We need the front cross member of a carrier's deck frame; 100 a year. Sizes are from its middle.

It fits between two outer rails whose inner faces are at ±445 mm. Two inner rails, 35 mm square, butt against its rear face at ±287.5. The hull's front wall is welded under it, and the hull's sides support it at ±302. Each outer rail, centred at ±462.5, can hang 875 N on its end.

The deck is pulled down onto it by M6 screws at ±100 and ±287.5 mm, put in from above; nobody can hold a nut below.

Charging gas from the batteries must escape forward through it: at least 14 cm² of opening. A deck skirt hangs 3 mm in front, with 16 mm holes at 0, ±64, ±128 mm and so on. Rain must not get straight in.

I saw it from the same section as the rails, 35 mm square tube, here with a 1.5 mm wall in S235, 890 mm long. At the hull's side the outer rail's end load gives 875 N × 160 mm = 140 N m, or about 70 MPa on 2,000 mm³.

Eight 20 mm holes go right through from front to rear, 64 mm apart, the first pair at ±32. They lie halfway between the skirt's holes, so gas turns a corner and rain meets metal. Their area is 8 × 314 = 2,512 mm², or 25 cm². The fasteners at ±100 shade two of them slightly, by about 1 cm² in all. The skirt throttles them more: 3 mm in front, it leaves each hole only its rim times that gap, in all 8 × π × 20 × 3 = 1,508 mm², or 15 cm², where 14 are needed. Holes of 16 mm, like the skirt's, would get only 1,206 mm², or 12 cm². From the gap the gas leaves by the skirt's holes and under its open lower edge. The 20 mm holes still leave 14 mm of metal between their edges and those of the skirt's holes.

For the deck screws I drill four 9 mm holes through the top wall only. They take M6 blind rivet nuts, set from above after coating.

The model, in build123d:

```python
"""Front tube."""

from build123d import *

SIDES = (-1, 1)  # left, right
X = Vector(1, 0, 0)
Z = Vector(0, 0, 1)
UP = (Align.CENTER, Align.CENTER, Align.MIN)
HULL_Y = 302
TUBE, TUBE_WALL = 35, 1.5
FRAME_Y = 480
INNER_RAIL_Y = HULL_Y + 3 - TUBE / 2
GAS_D, GAS_PITCH, GAS_HOLES = 20, 64, 8  # charging gas leaves forward through this tube; the deck's skirt, 3 in front, leaves the holes 15 cm2 round their rims
RIVET_NUT_HOLE = 9
END_SCREWS = [s * y for s in SIDES for y in (100, INNER_RAIL_Y)]


def at(point, way, across=None):
    """A place whose z points along way, and whose x along across."""
    return Plane(origin=point, z_dir=way, x_dir=across).location


def box_section(w, h, wall, corner=None):
    """Cold-formed hollow section, EN 10305-5."""
    corner = corner or 2 * wall
    with BuildSketch() as section:
        RectangleRounded(w, h, corner)
        RectangleRounded(w - 2 * wall, h - 2 * wall, corner - wall, mode=Mode.SUBTRACT)
    return section.sketch


END_TUBE_L = 2 * FRAME_Y - 2 * TUBE
GAS_VENTS = [((k - (GAS_HOLES - 1) / 2) * GAS_PITCH, GAS_D) for k in range(GAS_HOLES)]
FRONT_TUBE_NUTS = [(y, Z) for y in END_SCREWS]
length = END_TUBE_L
w = TUBE
h = TUBE
wall = TUBE_WALL
holes = GAS_VENTS
nuts = FRONT_TUBE_NUTS
corner = None

with BuildPart() as piece:
    extrude(Plane.YZ * box_section(w, h, wall, corner), amount=length / 2, both=True)
    for x, d in holes:
        with Locations((x, 0, 0)):
            Cylinder(d / 2, w, rotation=(90, 0, 0), mode=Mode.SUBTRACT)
    for x, way in nuts:
        with Locations(at(X * x, way)):
            Cylinder(RIVET_NUT_HOLE / 2, w, align=UP, mode=Mode.SUBTRACT)

result = piece.part
```
